A combat robot's tray has a loose plastic floor panel. This part carries one edge of the panel from the side rail. Two are needed a year.

Measure x from the tray's middle towards its end, and y inwards from the rail's outer face.

- The rail is 10 mm thick and ends at x = 419. Its underside has M5 threads, 12 deep, at x = 60, 231 and 365, y = 5.
- The panel is 6 mm polycarbonate, its underside level with the rail's. It covers x = 31 to 408 and starts at y = 11. It has 5.5 mm holes at x = 90 and 365, y = 21, and is to come off upwards.
- Cross bearers under the panel end at y = 32.
- Load: 100 N up or down from the panel in a 5 g shock.
- The underside faces a dusty arena floor with debris.

The rail and panel share one level underneath, so a flat strip can bridge them. I cut it from 5 mm mild steel by laser: 389 mm long, from x = 30 to the rail's end, and 36 mm wide. It reaches 20 mm under the panel and stops 1 mm short of the bearers. It also stands 5 mm proud of the rail.

Three 5.5 mm clearance holes match the rail's threads. Two holes are tapped M5 for the panel's screws, so the panel comes off from above with no nuts to hold. The 5 mm thickness gives those threads one full diameter in steel, which stands repeated use better than aluminium.

The load hardly matters: 100 N on a 16 mm arm is 1.6 N m over the strip's whole length. The steel is blackened, which alone keeps off little rust, so it is to be waxed as well; oil could crack the polycarbonate.

The part in build123d (millimetres):

```python
"""Floor strap.

x runs from the tray's middle towards its end, as in the brief, but y runs outwards from the tray's centreline:
the rail's outer face is at y = 277. z = 0 is the middle of the strip's thickness.
"""

from build123d import *

PLATE = 10
CLEAR = {3: 3.4, 4: 4.5, 5: 5.5, 6: 6.6, 8: 9, 14: 14.2}
LENGTH, WIDTH = 838, 554
RAIL_OUT = WIDTH / 2
STRAP_START, STRAP_W, STRAP_T, STRAP_PROUD = 30, 36, 5, 5
STRAP_SCREW_X, FLOOR_SCREW_X, FLOOR_SCREW_Y = (60, 231, 365), (90, 365), 256
BATTERY_X = 126
BATTERY_Y = 167.5
BATTERY_L = 232
BATTERY_W = 97
CLEAT_WALL = 3
BATTERY_MID = BATTERY_X + BATTERY_L / 2
HOLD_W = 40
HOLD_T = 2
HOLD_GAP = 0.5
HOLD_FOOT = 19
HOLD_HOLE = 11
HOLD_SCREWS = 22
HOLD_OUT, HOLD_IN = BATTERY_W / 2 + HOLD_GAP, BATTERY_W / 2 + CLEAT_WALL + HOLD_GAP
HOLD_HOLES = [(i * HOLD_SCREWS / 2, y) for y in (HOLD_OUT + HOLD_T + HOLD_HOLE, -HOLD_IN - HOLD_T - HOLD_HOLE) for i in (-1, 1)]  # only for a sister strap, whose tongue lies under a battery and takes the screws of its hold-down; y outboard from that battery's middle
HOLD_BOLTS = [(BATTERY_MID + x, j * (BATTERY_Y + y)) for j in (-1, 1) for x, y in HOLD_HOLES]


def strap_outline(tongue=False):
    with BuildSketch() as outline:
        with Locations((STRAP_START, RAIL_OUT + STRAP_PROUD)):
            Rectangle(LENGTH / 2 - STRAP_START, STRAP_W, align=(Align.MIN, Align.MAX))
        if tongue:
            with Locations((BATTERY_MID, RAIL_OUT)):
                Rectangle(HOLD_W, RAIL_OUT - BATTERY_Y + HOLD_IN + HOLD_T + HOLD_FOOT, align=(Align.CENTER, Align.MAX))
        with Locations(*[(x, RAIL_OUT - PLATE / 2) for x in STRAP_SCREW_X], *[(x, y) for x, y in HOLD_BOLTS if tongue and y > 0]):
            Circle(CLEAR[5] / 2, mode=Mode.SUBTRACT)
    return outline.sketch


tongue = False

with BuildPart() as strap:
    extrude(strap_outline(tongue), STRAP_T / 2, both=True)
    with Locations(*[(x, FLOOR_SCREW_Y) for x in FLOOR_SCREW_X]):
        Hole(5 / 2)

result = strap.part
```
